A sealed motor controller has to hang beside a drone's arm. Design the piece that joins them. Distances along the arm are from the controller's front end, toward the aircraft.

- Arm: carbon tube, 60 mm outside, 2 mm wall. It may be drilled, but must not be crushed.
- Controller: 117 mm long. Its inner body is 38 mm wide, starts 42 mm from the arm's axis, and has M3 threads in both sides at 66 and 96, 45.6 mm from the axis. A wider flange begins at 49.2 mm.
- Three 6.5 mm leads pass from controller to arm through a slot in the tube, 34 x 12 mm, centred at 77. A rubber grommet fills it.
- Load: 0.6 kg, centred 70 mm from the axis, at 2 g.
- The controller must not creep round or along the arm.
- 800 a year; keep it light.

The section is the same along its whole length, so I saw it from a 6061 extrusion, 75 mm long, and bore it to 60.05 mm. The band is about 2.5 mm thick.

Two legs, 3 mm thick and 38.1 mm apart, take the controller's body between them. They end 48.8 mm from the axis, 0.4 mm short of the flange. Four holes take the M3 screws.

Underneath, the band is slit 2 mm wide between lugs with two M4 pinch screws. A light pinch suits carbon, so position does not rest on friction: two M4 screws through a low rib on top enter holes in the tube. The load's moment is 0.6 x 20 x 0.07 = 0.84 N m, which at 30 mm radius is 14 N on each screw.

A slot 34 x 12 mm between the legs matches the tube's and holds the grommet. Three windows, 11 x 41 mm, and four round holes lighten the top.

The part in CadQuery (millimetres):

```python
"""Controller clamp, about the arm's axis, from the middle of its own length. z is up, and y runs away from the aircraft: the controller's front end lies at y = 65.5.
CONTROLLER, TUBE_Z and CLAMP_Y are places in the whole propulsion unit."""

import cadquery as cq

TUBE_D = 60
TUBE_Z = 45
SOCKET_D = TUBE_D + 0.05  # socket for the standard 60 mm arm tube
ENTRY_SLOT = (34, 12)  # for the leads
SLIT = 2
CONTROLLER = cq.Plane(origin=(-53, -84, TUBE_Z), xDir=(0, -1, 0), normal=(-1, 0, 0))
CAN_X = 71.7
CAN_PITCH = 10.6
DOME_W = 38
ENTRY_XS = [CAN_X + (k - 0.5) * CAN_PITCH for k in range(3)]  # signal, minus, plus
EAR_XS = (66, 96)
EAR_Z = -7.4
CLAMP_Y, CLAMP_L, CLAMP_R, CLAMP_BANDS = -149.5, 75, 32.5, (-31, 31)
CLAMP_WINDOW, CLAMP_WINDOW_X, CLAMP_EYE, CLAMP_CROWN = (11, 41), 19, 7, (10, 34)
LEG_T, LEG_END, LEG_GAP = 3, -48.8, DOME_W + 0.1
CLAMP_LUG, CLAMP_DROP, CLAMP_SCREW_Z = (-5, 8), 42, -37.5  # pinch lugs underneath

ENTRY_Y = CONTROLLER.origin.y - ENTRY_XS[1]


def entry_slot(origin_y):
    """The leads' way into the tube, on a piece whose origin lies at that y"""
    return cq.Workplane("YZ").center(ENTRY_Y - origin_y, 0).slot2D(*ENTRY_SLOT).extrude(LEG_END)


EAR_X = CONTROLLER.origin.x - EAR_Z
EAR_YS = [CONTROLLER.origin.y - x - CLAMP_Y for x in EAR_XS]
CLAMP_EYES = [(side * CLAMP_WINDOW_X, y) for side in (1, -1) for y in CLAMP_BANDS]


def clamp_profile(bore_d):
    """The extruded section: band, a low rib on top, pinch lugs below, and two legs that take the controller's lid between them."""
    band = cq.Workplane("XZ").circle(CLAMP_R).extrude(CLAMP_L / 2, both=True)
    lugs = (
        cq.Workplane("XZ")
        .center(sum(CLAMP_LUG) / 2, -CLAMP_DROP / 2)
        .rect(CLAMP_LUG[1] - CLAMP_LUG[0], CLAMP_DROP)
        .extrude(CLAMP_L / 2, both=True)
        .edges("|Y")
        .fillet(2)
    )
    crown = (
        cq.Workplane("XZ")
        .center(0, CLAMP_CROWN[1] / 2)
        .rect(*CLAMP_CROWN)
        .extrude(CLAMP_L / 2, both=True)
    )
    legs = (
        cq.Workplane("XZ")
        .pushPoints([(LEG_END / 2, side * (LEG_GAP + LEG_T) / 2) for side in (1, -1)])
        .rect(-LEG_END, LEG_T)
        .extrude(CLAMP_L / 2, both=True)
    )
    bore = cq.Workplane("XZ").circle(bore_d / 2).extrude(CLAMP_L, both=True)
    return band.union(lugs).union(crown).union(legs).cut(bore)


def clamp_windows():
    return (
        cq.Workplane("XY")
        .rarray(CLAMP_WINDOW_X, 1, 3, 1)
        .rect(*CLAMP_WINDOW)
        .extrude(CLAMP_DROP)
        .edges("|Z")
        .fillet(4.5)
    )


lead_in = (
    cq.Workplane("XY")
    .polyline([
        (0, CLAMP_L / 2),
        (SOCKET_D / 2 + 0.3, CLAMP_L / 2),
        (SOCKET_D / 2 - 0.2, CLAMP_L / 2 - 0.5),
        (0, CLAMP_L / 2 - 0.5),
    ])
    .close()
    .revolve(360, (0, 0), (0, 1))
)
screws = [(y, CLAMP_SCREW_Z) for y in CLAMP_BANDS]

clamp = (
    clamp_profile(SOCKET_D)
    .cut(lead_in)
    .cut(cq.Workplane("XY").box(SLIT, CLAMP_L, CLAMP_DROP).translate((0, 0, -CLAMP_DROP / 2)))
    .cut(clamp_windows())
    .cut(cq.Workplane("XY").pushPoints(CLAMP_EYES).circle(CLAMP_EYE / 2).extrude(CLAMP_R))
    .cut(entry_slot(CLAMP_Y))
    .cut(cq.Workplane("YZ").pushPoints(screws).circle(4.5 / 2).extrude(CLAMP_LUG[0]))
    .cut(cq.Workplane("YZ").pushPoints(screws).circle(4 / 2).extrude(CLAMP_LUG[1]))
    .cut(cq.Workplane("XY").pushPoints([(0, y) for y in CLAMP_BANDS]).circle(4 / 2).extrude(CLAMP_CROWN[1]))
    .cut(cq.Workplane("XY").pushPoints([(EAR_X, y) for y in EAR_YS]).circle(3.4 / 2).extrude(CLAMP_R, both=True))
)

result = clamp
```
